- Each folding rotor blade of a large drone turns on a steel pivot with a 10 mm shoulder. At full speed the blade pulls on that pivot with 5 kN.
- The blade is glass-filled nylon. Its root is 12 mm thick, and moist nylon should bear no more than 25 MPa.
- Design the liner between pivot and blade. It stays in the blade for good.
- Pockets in the root begin 12 mm from the pivot's axis; leave at least 2 mm of nylon in front of them.
- A 1 mm plastic washer lies on each face of the root. The pivot's nut squeezes blade and washers together, and this sets the folding friction. The liner must not take that squeeze.
- Rain and farm chemicals.
- 160,000 a year.

Straight on the pivot, the nylon would bear 5,000 / (10 × 12) = 42 MPa. To get under 25 MPa the liner must be about 17 mm across, and the pockets allow 20. I choose 18 mm, which gives 23.5 MPa.

It is 11.8 mm long, 0.2 mm less than the root is thick. The washers therefore press on the blade, and the nut keeps control of the friction. The 10.1 mm bore turns freely on the shoulder.

Aluminium 6061-T6 is strong enough: the pivot bears on it with about 42 MPa. It is also light at the root of a spinning blade, and anodising protects it. A plain ring is turned from bar and parted off in one set-up, which suits 160,000 a year. It is bonded into the blade, so it needs no flange or knurl.

The model, in OpenSCAD:

```openscad
// Blade bush.

$fn = 96;

PIVOT_D = 10;
ROOT_T = 12;
BLADE_BUSH = [PIVOT_D + 0.1, 18, ROOT_T - 0.2];  // spreads the blade's pull of 5 kN

eps = 0.01;

// A plain ring, which stands on z = 0.
module make_ring(bore, d, width) {
    difference() {
        cylinder(d = d, h = width);
        translate([0, 0, -eps])
            cylinder(d = bore, h = width + 2 * eps);
    }
}

make_ring(BLADE_BUSH[0], BLADE_BUSH[1], BLADE_BUSH[2]);
```
